The front half of a small tilting camera's case is needed 100,000 times a year for a toy quadcopter. Taking the tilt axis as origin, with y along it and x forward (mm), the case turns by hand through 90° in cradles with 3.4 bores that lie from 11.3 to 13.3 either side, and a 1 mm thick rubber ring with a 3 mm bore must be squeezed to 0.8 between case and cradle on each side. The camera looks ahead at 0° and down at 90°, where the underside of this half must stop against an upright wall 4.5 behind the axis. The rear half meets it in the plane x 0 and locates inside its side walls; the camera is 8.5 square and 3.8 deep with a 6.6 barrel that stands 1.5 proud, centred 3.8 above the axis, and is pressed forward by posts that end at x 0.3.

The joint plane runs through the tilt axis, so this half carries half of each 3.2 mm trunnion. Both case halves then mould with a straight pull, and the closed case makes full round pins. The case is 21 mm wide, which leaves the 0.8 mm beside the cradles that the rubber rings need for their grip.

The front stands 5.3 mm before the axis with a 1.2 mm wall, so its inside lies at 4.1 mm. The 3.8 mm deep camera then ends at 0.3 mm, where the posts of the rear half hold it. A 6.8 mm hole takes the barrel, and two ribs, 8.7 mm apart, keep the square module upright.

A raised panel frames the eye, and the chin is bevelled. Behind the bevel the underside lies 4.5 mm below the axis, so it meets the stop wall at 90°. ABS, gated on the end of a trunnion, where the aircraft's nose hides the mark.

The part in build123d (millimetres):

```python
"""Camera face."""

import math
from build123d import *

DRAFT = 0.6
CAMERA_WIDTH, CAMERA_HEIGHT, CAMERA_BACK, CAMERA_FRONT, CAMERA_CORNER = 21, 16, 4.5, 5.3, 2.8
EYE_Z = 3.8
EYE_D = 6.8
TRUNNION = 3.2
CAMERA_WALL = 1.2
CRADLE_Y = (11.3, 13.3)


def lean(height, angle=DRAFT):
    return abs(height) * math.tan(math.radians(angle))


def post(x, y, d, root, tip, draft=DRAFT):
    """A round boss or core pin, d across at its root."""
    plane = Plane((x, y, root), x_dir=(1, 0, 0), z_dir=(0, 0, tip - root))
    if not draft:
        return Solid.make_cylinder(d / 2, abs(tip - root), plane)
    return Solid.make_cone(d / 2, d / 2 - lean(tip - root, draft), abs(tip - root), plane)


def prism(corners, root, tip, draft=DRAFT):
    """A straight-sided feature with these corners at its root, drafted toward its tip."""
    base = Wire.make_polygon([(x, y, root) for x, y in corners])
    inward = math.copysign(lean(tip - root, draft), draft * sum(a[0] * b[1] - b[0] * a[1] for a, b in zip(corners, corners[1:] + corners[:1])))
    top = []
    for before, here, after in zip(corners[-1:] + corners, corners, corners[1:] + corners[:1]):
        a, b = ((Vector(q) - Vector(p)).normalized().rotate(Axis.Z, 90) for p, q in ((before, here), (here, after)))
        top.append(Vector(*here, tip) + (a + b) * (inward / (1 + a.dot(b))))
    return Solid.make_loft([base, Wire.make_polygon(top)], ruled=True)


def rib(x0, x1, y0, y1, root, tip, draft=DRAFT):
    return prism([(x0, y0), (x1, y0), (x1, y1), (x0, y1)], root, tip, draft)


def camera_half(side, inset):
    """The case before (1) or behind (-1) its trunnions, so far inside its skin."""
    depth = (CAMERA_FRONT if side > 0 else CAMERA_BACK) - inset
    with BuildPart() as case:
        with BuildSketch(Plane.YZ):
            with Locations((0, CAMERA_HEIGHT / 2 - CAMERA_BACK)):
                RectangleRounded(CAMERA_WIDTH - 2 * inset, CAMERA_HEIGHT - 2 * inset, CAMERA_CORNER - inset)
        extrude(amount=side * depth, taper=DRAFT)
        with BuildSketch(Plane.XZ) as profile:
            low, high = inset - CAMERA_BACK - 0.01, CAMERA_HEIGHT
            if side > 0:  # the face's chin is bevelled
                Polygon((-1, low), (depth - 2.6, low), (depth + 0.4, low + 2.6), (depth + 0.4, high), (-1, high), align=None)
            else:  # the back is round about the trunnions
                Polygon((1, low), (-depth - 0.01, low), (-depth - 0.01, high), (1, high), align=None)
                fillet([v for v in profile.vertices() if v.X < -1 and v.Y < 0], depth - 0.1)
        extrude(amount=CAMERA_WIDTH, both=True, mode=Mode.INTERSECT)
    return case.part.solid()


def half_trunnions(side):
    pins = [Solid.make_cylinder(TRUNNION / 2, CRADLE_Y[1] - CAMERA_WIDTH / 2 + CAMERA_WALL - 0.2, Plane((0, s * (CAMERA_WIDTH / 2 - CAMERA_WALL + 0.2), 0), z_dir=(0, s, 0))) for s in (1, -1)]
    return [pin & rib(0, side * 3, -20, 20, -3, 3, 0) for pin in pins]


def along_x(shape):
    """A feature drawn along z, laid along x: its x becomes y and its y becomes z."""
    return shape.moved(Plane.YZ.location)


with BuildPart() as face:
    add([camera_half(1, 0), *half_trunnions(1)])
    add(camera_half(1, CAMERA_WALL), mode=Mode.SUBTRACT)
    with BuildSketch(Plane.YZ.offset(CAMERA_FRONT)):
        with Locations((0, EYE_Z + 0.2)):
            RectangleRounded(17, 11, 2.6)
    extrude(amount=0.4, taper=45)
    add(along_x(post(0, EYE_Z, EYE_D, 1, CAMERA_FRONT + 1, 0)), mode=Mode.SUBTRACT)
    add([along_x(rib(s * 4.35, s * 5.5, EYE_Z - 3, EYE_Z + 3, CAMERA_FRONT - CAMERA_WALL, 1.8, 0)) for s in (1, -1)])  # keep the module upright

result = face.part
```
